In a chain grinder this arm carries the pawl that locates each cutter. Measure from its pivot, a shoulder screw 6 mm in diameter with 12 mm between its head at the back and the washer in front.

35 mm up the arm sits a 5 mm pin for the pawl. The pin must slide 8 mm along its axis, between two clips 22.3 mm apart, and stay where it is put: a rubber ring in its groove, 5.5 mm over the outside, provides the drag. A feed screw's M6 tip bears on the arm's edge 17 mm above the pivot, midway between shoulder head and washer; the arm leans toward this screw, by 15 degrees at least. A tension spring hooks on a 2.9 mm tapping screw 11 mm up the arm, and holds it against that tip.

A yanked chain puts 100 N on the pin, across the arm, so the screw answers with 200 N. Dust; 50,000 yearly.

100 N at the pin bends the arm most where the screw touches it: at 15 degrees of lean the pin stands 34 mm above the pivot, which makes about 100 × (34 − 17) = 1,700 N mm. With an 11 mm wide arm, hollowed from the back to 2.5 mm walls, that is about 8 MPa, easy for moulded PA6-GF30. The wall under the screw's tip has more to bear, for the pocket lies behind it: 200 N, 3.4 mm from the pocket's floor, is 680 N mm on some 11 mm of wall, or about 60 MPa. Nylon that has taken up moisture breaks at about 100, so the wall holds, but it is the arm's weakest spot.

The body is 11.7 mm thick, which leaves 0.3 mm on the 12 mm shoulder. At the pin a round eye adds 2.6 mm. The pin's bore is then 14.3 mm long, and the clips allow exactly the 8 mm of slide.

Both bores are moulded undersize with draft, then opened in a jig to 6.1 and 5.1 mm, because a tapered hole would tilt the pin and change the ring's drag along the stroke. The 5.5 mm ring is squeezed 0.2 mm all round in the 5.1 mm bore; a mouth 5.9 mm across leads it in uncut.

A solid block between the two pockets takes the spring's screw.

The model, in FreeCAD:

```python
"""Swing arm."""

import math

import FreeCAD as App
import Part
from FreeCAD import Vector

PILOT = 2.4
ARM_L = 35
ARM_W = 11
ARM_T = 11.7
ARM_EYE = 2.6
PIVOT_BORE = 6.1
ARM_ANCHOR = 11
PAWL_PIN = 5
RING_LEAD = (5.9, 1.2)  # the bore's mouth, across and deep
ARM_BORES = [(0, PIVOT_BORE), (ARM_L, PAWL_PIN + 0.1)]

O = Vector(0, 0, 0)
Z = Vector(0, 0, 1)


def drafted_bar(width, length, height, inset):
    """A bar along y, centred on the origin, each side leaning in by inset at the top."""
    profile = Part.makePolygon([
        Vector(-width / 2, -length / 2, 0),
        Vector(width / 2, -length / 2, 0),
        Vector(width / 2 - inset, -length / 2, height),
        Vector(-width / 2 + inset, -length / 2, height),
        Vector(-width / 2, -length / 2, 0),
    ])
    return Part.Face(profile).extrude(Vector(0, length, 0))


# The pivot is at the origin, the pawl's eye above it, the front face at z = ARM_T.
inset = ARM_T * math.tan(math.radians(0.6))
end = Part.makeCone(ARM_W / 2, ARM_W / 2 - inset, ARM_T, O, Z, 180)
arm = drafted_bar(ARM_W, ARM_L, ARM_T, inset).translated(Vector(0, ARM_L / 2, 0))
arm = arm.multiFuse([
    end.translated(Vector(0, ARM_L, 0)),
    end.rotated(O, Z, 180),
]).removeSplitter()
eye = Part.makeCylinder((ARM_W - 1.5) / 2, ARM_EYE, Vector(0, ARM_L, ARM_T))
arm = arm.fuse(eye)

depth = ARM_T - 2.5
inset = depth * math.tan(math.radians(1))
for y0, y1 in ((5, ARM_ANCHOR - 3), (ARM_ANCHOR + 3, ARM_L - 5)):
    x, y = 6 / 2 - 1, (y1 - y0) / 2 - 1
    parts = [drafted_bar(y1 - y0, 2 * x, depth, inset).rotated(O, Z, 90)]
    for i, (cx, cy) in enumerate(((x, y), (-x, y), (-x, -y), (x, -y))):
        corner = Part.makeCone(1, 1 - inset, depth, O, Z, 90)
        parts.append(corner.rotated(O, Z, 90 * i).translated(Vector(cx, cy, 0)))
    pocket = drafted_bar(6, 2 * y, depth, inset).multiFuse(parts).removeSplitter()
    arm = arm.cut(pocket.translated(Vector(0, (y0 + y1) / 2, 0)))

pilot = Part.makeCone(
    PILOT / 2,
    PILOT / 2 - depth * math.tan(math.radians(0.55)),
    depth,
    Vector(0, ARM_ANCHOR, 0),
)
arm = arm.cut(pilot)

for y, d in ARM_BORES:
    bore = Part.makeCylinder(d / 2, ARM_T + ARM_EYE, Vector(0, y, 0))
    arm = arm.cut(bore)

lead = Part.makeCone(
    RING_LEAD[0] / 2 - 0.8,
    RING_LEAD[0] / 2,
    2 * RING_LEAD[1],
    Vector(0, ARM_L, ARM_T + ARM_EYE - 2 * RING_LEAD[1]),
)
arm = arm.cut(lead)

result = arm.removeSplitter()
Part.show(result)
```
